Inside a test figure's hip, this part is held by the fixed axle and ends the leg's swing at 90° forward and 30° back. The axle is 20 mm thick with a 13 mm bore, and an 8 mm slot is milled right across it. A 5 mm hardened pin, parallel to the axle at 23 mm radius, swings with the leg; when the leg hangs straight, the pin is in line with the axle's slot. A friction disc lies on one face, and a disc spring of 36.6 mm outside diameter presses the other with about 110 N. The whole joint goes in through a 58.6 mm hole. A pull of 150 N at the foot, 0.89 m below, must be stopped. The place is damp; 30 are needed a year.

The stop torque is 150 × 0.89 = 133 N m. At 23 mm radius the pin presses with 5.8 kN, which on 5 × 4 mm is 290 MPa. At the axle it is worse. Two keys reach into the 20.2 mm hole and fill the axle's slot. Each has about 2.7 × 4 mm of flank at 8 mm radius, so at the forward stop it takes 8.3 kN and sees about 800 MPa. At the back stop 5.8 × cos 30° = 5 kN of the pin's push is also square to the keys. Half of that comes on top at one key, which then takes 10.8 kN and sees about 1,000 MPa. Soft stainless would give way, so the plate is 4 mm 420 steel, laser-cut, hardened to 45 HRC, where it yields at about 1,200 MPa, and passivated.

The keys are 7.7 mm wide for the 8 mm slot. An arc slot 5.4 mm wide lets the pin run free, and its ends are set so that the pin touches at 90° and 30°, give or take a degree of play at the keys. The outside is 57.6 mm, which passes the hole and leaves 3.1 mm of metal beyond the slot.

The part in build123d (millimetres):

```python
"""Hip pressure plate."""

import math
from functools import cache
from build123d import *

RANGES = {"shoulder": (-180, 50), "elbow": (-100, 0), "hip": (-90, 30), "knee": (0, 100), "ankle": (-20, 45)}  # + swings back
AXLE_D = 20
AXLE_BORE = 13
AXLE_SLOT = 8
HOUSING_D = 58
STOP_R = 23
STOP_D = 5
PRESSURE_T = 4
CUT = Mode.SUBTRACT


def both(value):
    return (-value, value)


def keyed_disc(radius, shaft, keys, key_width, stop_r, first, last):
    """A round plate with keys that reach into its hole as far as these x, and an arc slot whose ends stop a pin at these angles."""
    play = math.degrees(0.2 / stop_r)
    with BuildSketch() as disc:
        Circle(radius)
        with BuildSketch(mode=CUT):
            Circle(shaft / 2 + 0.1)
            with Locations(*((x + math.copysign(shaft, x), 0) for x in keys)):
                Rectangle(2 * shaft, key_width, mode=CUT)
        SlotArc(Edge.make_circle(stop_r, start_angle=first + play, end_angle=last - play), STOP_D + 0.4, mode=CUT)
    return disc.sketch


@cache
def make_pressure_plate(joint):
    """Laid the other way up on the right side."""
    first, last = sorted(angle * (-1 if joint == "shoulder" else 1) for angle in RANGES[joint])
    with BuildPart() as plate:
        extrude(keyed_disc(HOUSING_D / 2 - 0.2, AXLE_D, both(AXLE_BORE / 2), AXLE_SLOT - 0.3, STOP_R, first, last), PRESSURE_T)
    return plate.part


result = make_pressure_plate('hip')
```
